A drone's arm folds at a joint between two 40 mm round heads, and this part locks it straight by hand. With x = 0 at the joint's face, the inboard head ends at x = -12. Behind it lies an M42 x 1.5 male thread to x = -20, then a 45 degree slope down to 35 mm diameter. The outboard head ends at x = 12 in a cone, 20 degrees to the axis, that falls to 35 mm. Beyond it is a sleeve of at most 37 mm, along which the part must slide 48 mm clear. A rotor at x = 371 lifts 150 N, and the joint must show no play. Vibration must not loosen it. Gloves and wet hands are usual; 800 are made a year.

The joint has to carry 150 × 371 = 56 N m without rocking. I make the part a close sleeve over both heads, bored 40.08 mm, so that it acts as a splint. Its inner cone bears on the outboard head while the M42 thread pulls, which closes the faces and takes up the play.

It is turned from 6061-T6 tube, 43 mm long and 49 mm across. The thinnest ring, 1.8 mm at the relief beside the thread, sees about 21 MPa in bending.

Six ribs between milled flutes give wet gloves a grip. The last 9 mm stays a full ring, which leaves 3.3 mm of thread for a radial M3 lock screw. That screw bears on the slope behind the male thread, and a locking patch on its own thread keeps it from shaking loose. The patch wears each time the arm is folded, so a screw that turns freely in its thread must be replaced before the next flight. To unscrew, the collar would have to drag it uphill, so vibration alone can't back it off.

The outboard mouth is 37.3 mm, enough to slide over the 37 mm sleeve when the arm folds.

CAD program (CadQuery, mm):

```python
"""Lock collar. A close sleeve over both heads, which splints the joint; its cone takes up the play."""

import math
import cadquery as cq

LEAD_IN = 0.5
SOCKET_D = 37
HEAD_D = 40
HEAD_L = 12
HEAD_CONE = 20
FOLD_THREAD = 42
FOLD_THREAD_L = 8
FOLD_RELIEF = 3
COLLAR_D = 49
COLLAR_FLUTED = 46
COLLAR_FROM = -26.5
COLLAR_TO = 16.5
COLLAR_RIM = 9
COLLAR_RIBS = 6
COLLAR_PLAY = 0.08
LOCK_X = -23


def tan(angle):
    return math.tan(math.radians(angle))


def polar(r, angle):
    return r * math.cos(math.radians(angle)), r * math.sin(math.radians(angle))


def turned(profile):
    """Revolves a profile of (diameter, station) points about X."""
    points = [(s, d / 2) for d, s in profile]
    return cq.Workplane("XZ").polyline(points).close().revolve(360, (0, 0, 0), (1, 0, 0))


def on_cone(d):
    """A point of the cone by which the collar draws the outer socket in."""
    return d, HEAD_L + (HEAD_D - d) / 2 / tan(HEAD_CONE)


THREAD_FROM = -HEAD_L - FOLD_THREAD_L
COLLAR_OUTSIDE = [(COLLAR_D - 1, COLLAR_FROM), (COLLAR_D, COLLAR_FROM + 0.5), (COLLAR_D, COLLAR_TO - 4), (COLLAR_D - 8, COLLAR_TO)]
COLLAR_INSIDE = [(SOCKET_D + 0.3, COLLAR_TO), on_cone(SOCKET_D + 0.3), on_cone(HEAD_D + COLLAR_PLAY), (HEAD_D + COLLAR_PLAY, FOLD_RELIEF - HEAD_L), (FOLD_THREAD + 0.4, FOLD_RELIEF - HEAD_L),
                 (FOLD_THREAD + 0.4, -HEAD_L), (FOLD_THREAD, -HEAD_L), (FOLD_THREAD, THREAD_FROM), (FOLD_THREAD + 0.4, THREAD_FROM), (FOLD_THREAD + 0.4, COLLAR_FROM + LEAD_IN), (FOLD_THREAD + 1.4, COLLAR_FROM)]


def collar_flute(k):
    """The hollow between two ribs."""
    start, end = 360 / COLLAR_RIBS * k + 12, 360 / COLLAR_RIBS * (k + 1) - 12
    middle = (start + end) / 2
    inner = COLLAR_FLUTED / 2
    outer = inner + 13
    return (
        cq.Workplane("YZ", origin=(COLLAR_FROM + COLLAR_RIM, 0, 0))
        .moveTo(*polar(inner, start))
        .threePointArc(polar(inner, middle), polar(inner, end))
        .tangentArcPoint(polar(outer, end), relative=False)
        .threePointArc(polar(outer, middle), polar(outer, start))
        .tangentArcPoint(polar(inner, start), relative=False)
        .close()
        .extrude(COLLAR_TO - COLLAR_FROM)
    )


collar = turned(COLLAR_OUTSIDE + COLLAR_INSIDE)
for k in range(COLLAR_RIBS):
    collar = collar.cut(collar_flute(k))
collar = collar.cut(cq.Workplane("XY", origin=(LOCK_X, 0, 0)).circle(3 / 2).extrude(COLLAR_D / 2))

result = collar
```
